Two discs per toy, 400,000 a year, are its moving legs: turning off-centre about an axle, each must reach about 4 mm lower than the foot's sole, which lies 23.75 mm below that axle. Measured outward from the toy's middle, the foot's rim ends at 26.75 mm, everything must stay within 38 mm, and the 2 mm steel axle ends at 36.8 mm with two flats 1.4 mm apart over its last 4.3 mm, which set the disc's phase to within half a turn and bring up to 29 N mm. A child pushes the disc on by hand, it may carry 5 N on a dry desk, and it should also serve other kits with 2 mm rods on a 5 mm pitch and 2 mm round belts.

A 36 mm disc on a 10 mm crank reaches 28 mm down, which gives the lift asked for. The crank is two steps of the 5 mm pitch. Polypropylene is tough enough to be dropped and lets the push fit bed in.

Any of four outer bosses can take the axle. Each has a keyed seat with its flats square to the crank, so the choice of hole does not change the phase. The two flats still let a disc go on half a turn out, so the kit's instructions must show both discs pointing the same way from the axle. Four lands in the seat, 0.08 mm tight and 2.5 mm long, grip the axle, and a ledge stops it. At 29 N mm the flats press with about 23 MPa, which is near the limit for polypropylene.

The centre and four inner holes are 1.95 mm and grip a plain rod. The rim is 4 mm wide, with a groove 2.2 mm wide at its mouth for belts, formed by two slides. A 1.1 mm web with crossed ribs joins rim and bosses. The bosses face outward, away from the foot, and end just at the 38 mm limit.

The part in CadQuery (millimetres):

```python
"""Disc. A grooved pulley; z = 0 is its inner face, 31.7 mm out from the toy's middle, and z points outward."""

import cadquery as cq
from math import radians, tan

LEAD_IN = 0.3
PIN_D = 2
KEY_FLATS, KEY_L, KEY_RAMP = 1.4, 4.3, 0.4  # two flats on the axle's end carry the torque and set the disc's phase to within half a turn
PUSH_PLAY, LAND_W, LAND_RAMP = 0.05, 0.4, 0.5  # an axle's seats have play, and grip it with four narrow lands
LAND_GRIP = 0.08
DISC_LAND_L = 2.5
DISC_D = 36
RIM_W = 4
RIM_BORE = 31
FLANGE_T = 0.9
GROOVE_DEPTH = 1.2
RIM_EDGE, WEB_T, DISH_R, DISH_DEPTH, RIB_T, RIB_H = 0.3, 1.1, 13, 0.7, 1, 3.5
BOSS_D, BOSS_H, BOSS_EDGE, DISC_HUB_D, BOSS_PITCH, DISC_RING_D, DISC_BORE = 3.8, 6.3, 0.25, 6.6, 5, 5.8, 1.95
CRANK = 2 * BOSS_PITCH
DISC_ARMS = 4
INNER_BOSSES, OUTER_BOSSES = (
    [cq.Location((0, 0, 0), (0, 0, 1), 360 * k / DISC_ARMS) * cq.Location((0, r, 0)) for k in range(DISC_ARMS)]
    for r in (BOSS_PITCH, CRANK)
)
AXLE_STOP, STOP_T, STOP_HOLE = 5.1, 0.8, 1  # the axle ends on a ledge in whichever outer boss takes it


def turned(points):
    """A profile of (radius, z) points, revolved about z."""
    return cq.Workplane("XZ").polyline(points).close().revolve(360, (0, 0, 0), (0, 1, 0))


def copies(part, places):
    return cq.Workplane("XY").pushPoints(places).eachpoint(part)


def bore(d, mouth, depth):
    """A hole along z that runs depth from its mouth, with a lead-in."""
    way = 1 if depth > 0 else -1
    return turned([(0, mouth), (d / 2 + 0.2, mouth), (d / 2, mouth + way * LEAD_IN), (d / 2, mouth + depth), (0, mouth + depth)])


def keyed_seat(mouth, floor, play, land_l):
    """A seat along z for a pin's end, whose flats look along y; a ramp leads them in. Four lands of length land_l near the floor grip the pin."""
    depth, half = floor - mouth, (KEY_FLATS + play) / 2

    def land(r):
        return [(r - LAND_GRIP / 2, 0), (PIN_D, 0), (PIN_D, land_l + LAND_RAMP), (r + play, land_l + LAND_RAMP), (r - LAND_GRIP / 2, land_l)]

    flat = (
        cq.Workplane("YZ")
        .polyline([(half, 0), (PIN_D, 0), (PIN_D, KEY_L), (half + KEY_RAMP, KEY_L), (half, KEY_L - KEY_RAMP)])
        .close()
        .extrude(PIN_D, both=True)
    )
    round_lands = turned(land(PIN_D / 2)).intersect(
        cq.Workplane("XY").box(3 * PIN_D, LAND_W, KEY_L, centered=(True, True, False))
    )
    flat_land = cq.Workplane("YZ").polyline(land(KEY_FLATS / 2)).close().extrude(LAND_W / 2, both=True)
    seat = (
        bore(PIN_D + play, depth, -depth)
        .cut(flat)
        .cut(flat.mirror("XZ"))
        .cut(round_lands)
        .cut(flat_land)
        .cut(flat_land.mirror("XZ"))
    )
    return seat.rotate((0, 0, 0), (0, 1, 0), 180).translate((0, 0, floor))


def axle_seats():
    """A keyed seat in each outer boss, with its flats square to the crank."""
    return copies(keyed_seat(DISH_DEPTH, AXLE_STOP, PUSH_PLAY, DISC_LAND_L), OUTER_BOSSES)


r, web = DISC_D / 2, DISH_DEPTH + WEB_T
disc = turned([
    (0, DISH_DEPTH), (DISH_R - 0.4, DISH_DEPTH), (DISH_R, 0), (r - RIM_EDGE, 0), (r, RIM_EDGE), (r, FLANGE_T), (r - GROOVE_DEPTH, RIM_W / 2 - 0.3),
    (r - GROOVE_DEPTH, RIM_W / 2 + 0.3), (r, RIM_W - FLANGE_T), (r, RIM_W - RIM_EDGE), (r - RIM_EDGE, RIM_W), (RIM_BORE / 2 + 0.2, RIM_W),
    (RIM_BORE / 2, RIM_W - 0.2), (RIM_BORE / 2 - (RIM_W - web) * tan(radians(2)), web), (0, web),
])
for size in ((RIM_BORE + 1, RIB_T), (RIB_T, RIM_BORE + 1)):
    rib = cq.Workplane("XY", origin=(0, 0, web - 0.2)).rect(*size).extrude(RIB_H - web + 0.2, taper=2)
    disc = disc.union(rib)
for places, d in (([cq.Location()], DISC_HUB_D), (INNER_BOSSES + OUTER_BOSSES, BOSS_D)):
    boss = (
        cq.Workplane(obj=cq.Solid.makeCone(d / 2 + 0.06, d / 2, BOSS_H - WEB_T))
        .faces(">Z")
        .edges()
        .fillet(BOSS_EDGE)
        .translate((0, 0, WEB_T))
    )
    disc = disc.union(copies(boss, places))
# ring on the inner face
disc = disc.union(cq.Workplane("XY").circle(DISC_RING_D / 2).circle(DISC_RING_D / 2 - 1).extrude(DISH_DEPTH))

disc = disc.cut(copies(bore(DISC_BORE, DISH_DEPTH, BOSS_H), [cq.Location()] + INNER_BOSSES))
disc = disc.cut(axle_seats())
stop_hole = cq.Workplane("XY", origin=(0, 0, AXLE_STOP)).circle(STOP_HOLE / 2).extrude(STOP_T)
outer_bore = cq.Workplane("XY", origin=(0, 0, AXLE_STOP + STOP_T)).circle(DISC_BORE / 2).extrude(BOSS_H)
disc = disc.cut(copies(outer_bore, OUTER_BOSSES)).cut(copies(stop_hole, OUTER_BOSSES))

result = disc
```
